Twenty times a year we need a track for the cable drag chain of a sliding turntable. The chain is 48 mm wide and must lie flat and roll down freely on it. Five beams carry the track; measured from the first beam's slot, the slots are at 0, 515, 1,030, 1,545 and 2,060 mm, each with an M4 nut on the track's centre line. The chain's fixed end is held at -20 mm by two M4 x 8 screws, 22 mm apart across the track, which first pass 3.5 mm of chain floor and washer. The chain lies down as far as 2,365 mm, and an end beam begins at 2,495 mm. The load is the chain and its cables, indoors.

A long, flat, lightly loaded track is a piece of bar: 45 x 5 mm 6061, sawn to 2,510 mm and drilled in a jig. It is slightly narrower than the chain, so no edge sticks out beside it.

It runs from -35 to 2,475 mm. That supports the chain's whole run and stays 20 mm clear of the end beam. The last 415 mm overhang; as a plain cantilever that length would sag about 0.7 mm under its own weight, and about 1.4 mm with the chain and its cables, taken as another 0.6 kg/m over all of it, which a chain tolerates.

Five countersunk holes keep the M4 heads below the surface on which the chain lands. The two holes for the chain's end are tapped through. The 5 mm thickness gives their screws 4.5 mm of thread and leaves 2.75 mm under each countersink.

CAD program (CadQuery, mm):

```python
"""Table strip, the drag chain's track.

x = 0 is its end, 35 mm before the first beam's slot; z = 0 is its underside.
The constants along x count from the end of the beams' frame, where that slot is at 1245.
"""

import cadquery as cq

CLEAR = {3: 3.4, 4: 4.5, 5: 5.5, 6: 6.6, 8: 9}
COUNTERSINK = {4: 9, 5: 11.2, 6: 13.4}  # ISO 10642
BEAM = 30
CROSS_FIRST, CROSS_PITCH, CROSS_COUNT = 200, 515, 7
CROSS_X = [CROSS_FIRST + k * CROSS_PITCH for k in range(CROSS_COUNT)]
CROSS_SLOT_X = [x + BEAM / 2 for x in CROSS_X]
LINK_PITCH = 33
CHAIN_SCREW_AT = 23
CHAIN_SCREW_Y = 11
STRIP_W, STRIP_T = 45, 5
TABLE_CHAIN_START = 1215
TABLE_STRIP = (1210, 3720)


def pair_y(half, x=0, y=0):
    return [(x, y - half), (x, y + half)]


span = TABLE_STRIP
screws = CROSS_SLOT_X[2:]
anchor = TABLE_CHAIN_START + LINK_PITCH - CHAIN_SCREW_AT

result = (
    cq.Workplane("XY")
    .box(span[1] - span[0], STRIP_W, STRIP_T, centered=(False, True, False))
    .faces(">Z")
    .workplane(origin=(-span[0], 0, STRIP_T))
    .pushPoints([(x, 0) for x in screws])
    .cskHole(CLEAR[4], COUNTERSINK[4], 90)
    .pushPoints(pair_y(CHAIN_SCREW_Y, anchor))
    .hole(4)
)
```
